- The first gear on a small motor: it drives a crown gear at right angles to the shaft.
- Motor shaft: 2 mm steel, knurled, free for 7.9 mm behind its tip.
- Crown gear: acetal, 26 teeth, module 0.5. Its axis lies 5.05 mm ahead of the shaft's tip. Its teeth span radii of 6.35 to 7.2 mm. Their tips are 1.65 mm below the shaft's axis and their roots 2.78 mm.
- Reduction: 3.25.
- Room: the crown gear's centre column begins 2.1 mm ahead of the shaft's tip. Another gear turns 3.3 mm above the shaft's axis.
- Duty: 12,000 rpm, and 0.002 N m at stall, plus the losses of the gears after it.
- It must not slip or come off in use. It runs in grease, indoors.
- 12,000 pieces a year.

Twenty-six teeth and a reduction of 3.25 give 8 teeth here. On a 2 mm shaft that leaves little material under the teeth, which decides most of the shape.

I mould it in nylon, which is tough enough to be pressed over a knurl and pairs well with acetal. The bore is 1.94 mm, 0.06 tight, and grips about 4.5 mm of shaft. At the tooth roots the wall is 1.525 - 0.97 = 0.55 mm.

A profile shift of +0.35 moves the teeth outward, which thickens their feet and keeps the roots away from the bore. The tip radius is 2.65 mm. It clears the crown gear's roots by about 0.13 mm and the gear above by 0.65 mm.

The front is closed and reaches 1 mm past the shaft's tip, so the pinion stops on the shaft when pressed home. The mould's gate is at the middle of this closed end, clear of the teeth.

The model, in build123d:

```python
"""Motor pinion. Its blind bore is a press fit on the knurled end of the 2 mm motor shaft, whose tip lies at z = 0."""

import math
from build123d import *

UP = (Align.CENTER, Align.CENTER, Align.MIN)
DOWN = (Align.CENTER, Align.CENTER, Align.MAX)
LEAD_IN = 0.3
MODULE, PRESSURE_ANGLE, BACKLASH = 0.5, 20, 0.1
PINION_TEETH = 8
PINION_SHIFT = 0.35
SMALL_ADDENDUM = 0.95
CROWN_ADDENDUM = 1.05
TIP_CLEARANCE = 0.25
PINION_L, PINION_END, PINION_GRIP = 6, 1, 0.06
ROTOR_SHAFT_D = 2


def polar(radius, angle):
    return radius * math.cos(angle), radius * math.sin(angle)


def lead_in(d, z, way, width=LEAD_IN):
    """The chamfer at the mouth of a bore of diameter d that runs from z along way, 1 or -1."""
    with Locations(Location((0, 0, z), (180 * (way < 0), 0, 0))):
        Cone(d / 2 + width, d / 2 - width, 2 * LEAD_IN, align=UP, mode=Mode.SUBTRACT)


def half_tooth_angle(teeth, shift, radius):
    """Half the angle that an involute tooth fills at this radius, without backlash."""
    pressure = math.radians(PRESSURE_ANGLE)
    rolled = math.acos(min(MODULE * teeth / 2 * math.cos(pressure) / radius, 1))
    return (math.pi / 2 + 2 * shift * math.tan(pressure)) / teeth + math.tan(pressure) - pressure - math.tan(rolled) + rolled


def gear_outline(teeth, shift=0, addendum=1, mate_addendum=1, thinning=BACKLASH / 2):
    """Involute teeth, the first one on +x. This pinion leaves all thinning to the crown gear."""
    pitch_r = MODULE * teeth / 2
    root_r, tip_r = pitch_r + MODULE * (shift - mate_addendum - TIP_CLEARANCE), pitch_r + MODULE * (shift + addendum)
    foot_r = max(root_r, pitch_r * math.cos(math.radians(PRESSURE_ANGLE)))
    radii = [foot_r + (tip_r - foot_r) * share for share in (0, 0.1, 0.3, 0.6, 1)]
    flank = [(r, half_tooth_angle(teeth, shift, r) - thinning / 2 / pitch_r) for r in radii]
    foot, tip, sunk_r = flank[0][1], flank[-1][1], root_r - MODULE / 5
    with BuildSketch() as tooth:
        with BuildLine():
            for way in (-1, 1):
                Spline([polar(r, way * angle) for r, angle in flank])
            ThreePointArc(polar(tip_r, -tip), (tip_r, 0), polar(tip_r, tip))
            Polyline(polar(foot_r, -foot), polar(sunk_r, -foot), polar(sunk_r, foot), polar(foot_r, foot))
        make_face()
    with BuildSketch() as outline:
        Circle(root_r)
        with PolarLocations(0, teeth):
            add(tooth.sketch)
    return outline.sketch


with BuildPart() as pinion:
    with BuildSketch(Plane.XY.offset(PINION_END)):
        add(gear_outline(PINION_TEETH, PINION_SHIFT, SMALL_ADDENDUM, CROWN_ADDENDUM, thinning=0))
    extrude(amount=-PINION_L)
    Cylinder((ROTOR_SHAFT_D - PINION_GRIP) / 2, PINION_L, align=DOWN, mode=Mode.SUBTRACT)
    lead_in(ROTOR_SHAFT_D - PINION_GRIP, PINION_END - PINION_L, 1, LEAD_IN / 2)

result = pinion.part
```
